When the lower door of our delivery robot opens, guests see a strip between the base and the compartment's sill. That strip is your part. It covers a painted steel floor with no opening over the electrics, and people will rest a hand or a tray on it, say 50 N.

Origin on the floor under the robot's middle, y rearward, z up. The body's outline is 420 × 490 with 70 mm corners, front at y -245. The base cover's rim ends at z 267. In front it is flush with that outline; its sides taper to 1.8 mm inside it at y -178. The steel floor's top is at z 265, set in 8 mm from the outline and tapped M4 at x ±100, y -198. Behind is the compartment's front face at y -178, from x -184 to 184; beside it the door slots are open. Both doors come down to z 276 and must not touch or catch on a screw head. Drinks get spilt here. We need 1,000 a year.

The part must look like the other covers, follow rounded corners and fill barely 9 mm of height. That suits a shallow ABS moulding that opens along z.

The top is at z 274, 2 mm under the doors. It is 2.5 mm thick with a rim of the same thickness, which ends at z 267.5, half a millimetre above the base cover. The outline is set in 1 mm and the top edge rounded by 2. At its two ends the rim stands out up to 0.8 mm past the tapered base cover, still inside the body's outline.

The rim is not meant to carry. Two 15 mm bosses and seven ribs stand on the steel at z 265, so between x -185 and 185 a tray's weight goes straight down and the skin does not drum. Five of the ribs are 48 long. With these alone, up to 59 mm of skin would hang free beyond x ±150. With 200 mm⁴ for skin and rim, a hand's 50 N at 40 mm out would bend it by 50 × 40³ / (3 × 2,200 × 200) = 2.4 mm, so the rim would land on the base cover after half a millimetre. Each end therefore has one more rib at x ±185, from y -213 to -183, where there is still steel under it. That leaves 24 mm free. A hand 80 mm wide, laid flat over the end, presses there with 50 / 80 = 0.625 N per mm. That levers the strip against its screw 85 mm further in, and the tip sinks by 0.625 × 24³ × (4 × 85 + 3 × 24) / (24 × 2,200 × 200) = 0.34 mm, so the rim stays off the base cover. But all 50 N on the last 18 mm still lands it there. All ribs are 1.5 mm thick, 60% of the skin; 1.8 would be 72%, and above about 60% they show as sink marks on top. The screws sit in 10 mm wells with 2.5 mm floors. An M4 button head, 2.2 mm high on a 1 mm sealing washer, ends 3.3 mm below the surface, clear of the doors.

The moulding alone does not keep a spilt drink out. It would run through the half millimetre at the back, stand in the wells and creep past the screws. So a bead of neutral-cure silicone closes the back gap against the compartment's face, from x -184 to 184. It is pressed in and wiped flush with the top before the doors go on, and must be cut to take the strip off. Each screw has a sealing washer under its head, at most 9 mm across because the well narrows to 9.3. With the washer, an M4 × 8 screw still reaches through all 3 mm of the steel. What runs off into the door slots lands mostly on the painted floor. But that floor ends 8 mm inside the outline: at the strip's outer ends, and through the half millimetre over the base cover in front, some can miss it and drip into the base. Pour a glass of water over the first robot's strip, with its power off, and look for drops on the electrics before more are built.

CAD program (build123d, mm):

```python
"""Deck."""

from build123d import *

WIDTH = 420
DEPTH = 490
CORNER_R = 70
SIDE_X = WIDTH / 2
FRONT_Y = -DEPTH / 2
THIN_WALL = 2.5
RIB = 1.5  # 60% of the skin, against sink marks
DRAFT = 0.6
SEAM_GAP = 0.5
SIDES = (1, -1)
CLEAR = {3: 3.4, 4: 4.5, 5: 5.5, 6: 6.6, 8: 9}
BASE_TOP = 267
DECK_Z = 274
JAMB_Y = -178
PANEL_Z0 = BASE_TOP + SEAM_GAP
DECK_SCREW_AT = [(s * 100, -198) for s in SIDES]
BODY_FLOOR_Z = 262
BODY_FLOOR_T = 3
BODY_FLOOR_TOP = BODY_FLOOR_Z + BODY_FLOOR_T


def level(z):
    """Sketch plane in x and y; it looks up."""
    return Plane.XY.offset(z)


def circles(points, d):
    with BuildSketch() as sketch:
        with Locations(*points):
            Circle(d / 2)
    return sketch.sketch


def oblongs(points, w, h, radius=0):
    with BuildSketch() as sketch:
        with Locations(*points):
            if 2 * radius >= min(w, h):
                SlotOverall(max(w, h), min(w, h), rotation=0 if w > h else 90)
            elif radius:
                RectangleRounded(w, h, radius)
            else:
                Rectangle(w, h)
    return sketch.sketch


def span(u0, u1, v0, v1, radius=0):
    return oblongs([((u0 + u1) / 2, (v0 + v1) / 2)], abs(u1 - u0), abs(v1 - v0), radius)


def pad(plane, sketch, amount, draft=0, mode=Mode.ADD):
    """Extrudes a sketch along the plane's normal, or against it if the amount is negative; draft narrows it on the way."""
    faces = [plane * face if amount > 0 else -(plane * face) for face in sketch.faces()]
    return extrude(faces, abs(amount), taper=draft, mode=mode)


def pocket(plane, sketch, amount, draft=0):
    return pad(plane, sketch, amount, draft, Mode.SUBTRACT)


def drill(plane, points, d, amount):
    return pocket(plane, circles(points, d), amount)


def plan(inset=0, back=0):
    """The body seen from above, set in all round and moved back."""
    return oblongs([(0, back)], WIDTH - 2 * inset, DEPTH - 2 * inset, CORNER_R - inset)


with BuildPart() as deck:
    pad(level(PANEL_Z0), plan(1), DECK_Z - PANEL_Z0, 2)
    fillet(deck.faces().sort_by(Axis.Z)[-1].edges(), 2)
    pocket(level(PANEL_Z0), plan(1 + THIN_WALL), DECK_Z - PANEL_Z0 - THIN_WALL, 2)
    pad(level(BODY_FLOOR_Z), span(-SIDE_X, SIDE_X, FRONT_Y, JAMB_Y - SEAM_GAP), 20, DRAFT, Mode.INTERSECT)
    pad(level(DECK_Z - 1), circles(DECK_SCREW_AT, 15), BODY_FLOOR_TOP - DECK_Z + 1, 3)
    pad(level(DECK_Z - 1), oblongs([(x, -207) for x in (-150, -50, 0, 50, 150)], RIB, 48), BODY_FLOOR_TOP - DECK_Z + 1, DRAFT)
    pad(level(DECK_Z - 1), oblongs([(s * 185, -198) for s in SIDES], RIB, 30), BODY_FLOOR_TOP - DECK_Z + 1, DRAFT)  # shorter, to stay on the steel floor's corners
    pocket(level(DECK_Z), circles(DECK_SCREW_AT, 10), BODY_FLOOR_TOP + THIN_WALL - DECK_Z, 3)  # room for a 9 mm sealing washer
    drill(level(DECK_Z), DECK_SCREW_AT, CLEAR[4], -10)

result = deck.part
```
